This shaft carries a driven wheel outside a robot's side rail and a belt pulley inside it. Positions are from its inboard end.
- Parts with 9.6 mm hexagonal bores slide on: pulley at 6.35 to 19.05 mm, bushings on both sides of the rail, gear at 63.5 to 76.2 mm, wheel at 76.2 to 101.6 mm.
- Round spacers with a 10.92 mm bore fill 0 to 6.35 and 57.15 to 63.5 mm.
- The bushings run in the rail's two walls, centred at 26.65 and 49.55 mm.
- The stack ends at 101.6 mm. At each end a 1.2 mm washer and a 10-32 × 12.7 mm screw retain it, without squeezing the bushings on the rail.
- The wheel may be pushed up with 223 N at 88.9 mm; the gear brings 1.2 N m.
- Schools fit and strip it by hand, indoors.
- Yearly need: 4,000.

The bores call for 9.525 mm hexagonal bar, so the shaft is sawn from stock and only its ends are worked. At 101.6 mm it is as long as the stack, and the washers seat on its ends instead of clamping the bushings.

The worst bending is at the outer rail wall: 223 N × 39.35 mm = 8.8 N m. The section modulus over the corners is about 92 mm³, which gives 96 MPa. 6061-T6 yields at about 275 MPa, so steel is not needed.

A sharp hexagon of this size measures 11.0 mm over its corners and would not enter the spacers. The bar therefore has its corners eased to 10.8 mm. A 0.6 mm chamfer at each end leads the parts on.

The screw reaches 11.5 mm past its washer. The thread is 13.5 mm deep, in a 16.5 mm drilling that leaves room for the tap's lead.

CAD program (build123d, mm):

```python
"""Rear axle."""

import math
from build123d import *

GRID = 12.7
THREAD = 4.826
TAP_DRILL = 4.05
HEX = 9.525
HEX_CORNERS = 10.8
REAR_AXLE_L = 8 * GRID
END_CHAMFER = 0.6
END_THREAD, END_DRILL = 13.5, 16.5  # depths in a shaft's end


def slope(degrees):
    return math.tan(math.radians(degrees))


def shaft_section():
    """Hex bar with eased corners."""
    with BuildSketch(mode=Mode.PRIVATE) as section:
        RegularPolygon(HEX / 2, 6, major_radius=False)
        Circle(HEX_CORNERS / 2, mode=Mode.INTERSECT)
    return section.sketch


def turned(*points):
    """The half section of a round piece about z, from (radius, z) points."""
    with BuildSketch(Plane.XZ, mode=Mode.PRIVATE) as section:
        Polygon(*points, align=None)
    return section.sketch


def end_thread(z, way):
    """The half section of a tapped 10-32 hole in the shaft end at z, which faces `way`."""
    point = END_DRILL + TAP_DRILL / 2 / slope(59)
    depths = [(0, 0), (THREAD / 2, 0), (THREAD / 2, END_THREAD), (TAP_DRILL / 2, END_THREAD), (TAP_DRILL / 2, END_DRILL), (0, point)]
    return turned(*[(r, z - way * depth) for r, depth in depths])


def end_chamfer(z, way):
    """The half section of what the lead-in takes off a hex shaft's end."""
    r = HEX_CORNERS / 2
    return turned((r - END_CHAMFER, z), (r + 1, z), (r + 1, z - way * (END_CHAMFER + 1)))


length = REAR_AXLE_L

with BuildPart() as axle:
    extrude(shaft_section(), amount=length)
    for z, way in ((0, -1), (length, 1)):
        revolve(end_chamfer(z, way), Axis.Z, mode=Mode.SUBTRACT)
        revolve(end_thread(z, way), Axis.Z, mode=Mode.SUBTRACT)

result = axle.part
```
